- The nose wall of a spraying drone's electronics bay; it also carries what looks forward.
- Datum: middle of the outer face at the lower plate; x to the right seen from outside, z up.
- It stands between two plates 65 mm apart, whose front edge is 234 mm wide with 3 mm corners. The plates' sides run straight back for 12 mm.
- Both plates have 3.4 mm holes at x = ±52, 6.5 mm behind the face.
- Two lamps at x = ±36 and a camera at x = 0, all at z = 27: round bodies of 20 mm with 22 mm rims, pushed in from outside and bonded.
- A radar, 36 wide, 40 high and 8 mm thick, sits behind the wall at x = -78, z = 32.5, and must see through it.
- Light loads: wind, spray, and hands when carried.
- 200 needed a year.

The radar rules out a metal wall, and 200 a year with bosses and a raised bezel doesn't pay for a mould. Printed PA12 does both jobs.

The wall is 2.5 mm thick, with returns 12 mm deep that follow the plates' straight sides. Rims 2 mm thick along top and bottom stiffen it. Four bosses with 2.3 mm holes, 9 mm deep, take tapping screws through the plates.

Lamps and camera would have only 2.5 mm of wall to sit in. I raise a rounded bezel, 110 × 37 mm, by 4 mm, so each 20.4 mm hole is 6.5 mm long and holds its unit straight while the bond sets. The bezel's front edge is rounded by 2 mm. It ends at x = -55 and the radar begins at x = -60, so the radar looks through the plain wall. A low ridge runs along the bezel's top.

The part in FreeCAD (millimetres):

```python
"""Front panel."""

import FreeCAD as App
import Part
from FreeCAD import Vector

PLATE_T, FRAME_Z, FRAME_H = 2, 414, 65
FLOOR_Z = FRAME_Z + PLATE_T
FRAME_Y = 325
NOSE_X = 117
SHOULDER_Y = 313
FACE_T, FACE_SCREW_X, FACE_SCREW_IN = 2.5, 52, 6.5
BEZEL_Z, BEZEL_L, BEZEL_H, BEZEL_T, LAMP_X, LAMP_D = 443, 110, 37, 4, 36, 20


def rod(d, start, end):
    length = Vector(*end) - Vector(*start)
    return Part.makeCylinder(d / 2, length.Length, Vector(*start), length)


def block(xs, ys, zs, radius=0):
    """A box between limits, with its upright edges rounded."""
    box = Part.makeBox(xs[1] - xs[0], ys[1] - ys[0], zs[1] - zs[0], Vector(xs[0], ys[0], zs[0]))
    if radius:
        upright = [e for e in box.Edges if e.BoundBox.XLength < 0.01 and e.BoundBox.YLength < 0.01]
        box = box.makeFillet(radius, upright)
    return box


def slot(length, height, z, depth):
    """A slot-shaped pad standing out from the wall towards -y."""
    r = height / 2
    x = length / 2 - r
    wire = Part.Wire([
        Part.LineSegment(Vector(-x, 0, z - r), Vector(x, 0, z - r)).toShape(),
        Part.Arc(Vector(x, 0, z - r), Vector(x + r, 0, z), Vector(x, 0, z + r)).toShape(),
        Part.LineSegment(Vector(x, 0, z + r), Vector(-x, 0, z + r)).toShape(),
        Part.Arc(Vector(-x, 0, z + r), Vector(-x - r, 0, z), Vector(-x, 0, z - r)).toShape(),
    ])
    return Part.Face(wire).extrude(Vector(0, -depth, 0))


def end_panel():
    """The plain wall, facing -y, with its returns, stiffening rims and screw bosses."""
    deep = FRAME_Y - SHOULDER_Y
    wall = block((-NOSE_X, NOSE_X), (0, deep), (0, FRAME_H))
    corners = [e for e in wall.Edges if e.CenterOfMass.y < 0.01 and e.BoundBox.ZLength > FRAME_H - 0.01]
    wall = wall.makeFillet(3, corners)
    inside = NOSE_X - FACE_T
    wall = wall.cut(block((-inside, inside), (FACE_T, deep + 5), (0, FRAME_H), 1))

    blocks, bores = [], []
    for z, inward in ((0, 1), (FRAME_H, -1)):
        blocks.append(block((-85, 85), (1, 7), sorted((z, z + 2 * inward))))
        for x in (-FACE_SCREW_X, FACE_SCREW_X):
            blocks.append(block((x - 4, x + 4), (1, FACE_SCREW_IN + 4), sorted((z, z + 11 * inward)), 1.5))
            bores.append(rod(2.3, (x, FACE_SCREW_IN, z), (x, FACE_SCREW_IN, z + 9 * inward)))
    return wall.multiFuse(blocks).removeSplitter().cut(bores)


z = BEZEL_Z - FLOOR_Z
bezel = slot(BEZEL_L, BEZEL_H, z, BEZEL_T)
bezel = bezel.makeFillet(2, [e for e in bezel.Edges if e.CenterOfMass.y < -BEZEL_T + 0.01])
panel = end_panel().fuse(bezel).removeSplitter()
panel = panel.fuse(slot(54, 8, z + BEZEL_H / 2, BEZEL_T / 2)).removeSplitter()
for x in (-LAMP_X, 0, LAMP_X):
    panel = panel.cut(rod(LAMP_D + 0.4, (x, -BEZEL_T, z), (x, FACE_T, z)))

result = panel.removeSplitter()
Part.show(result)
```
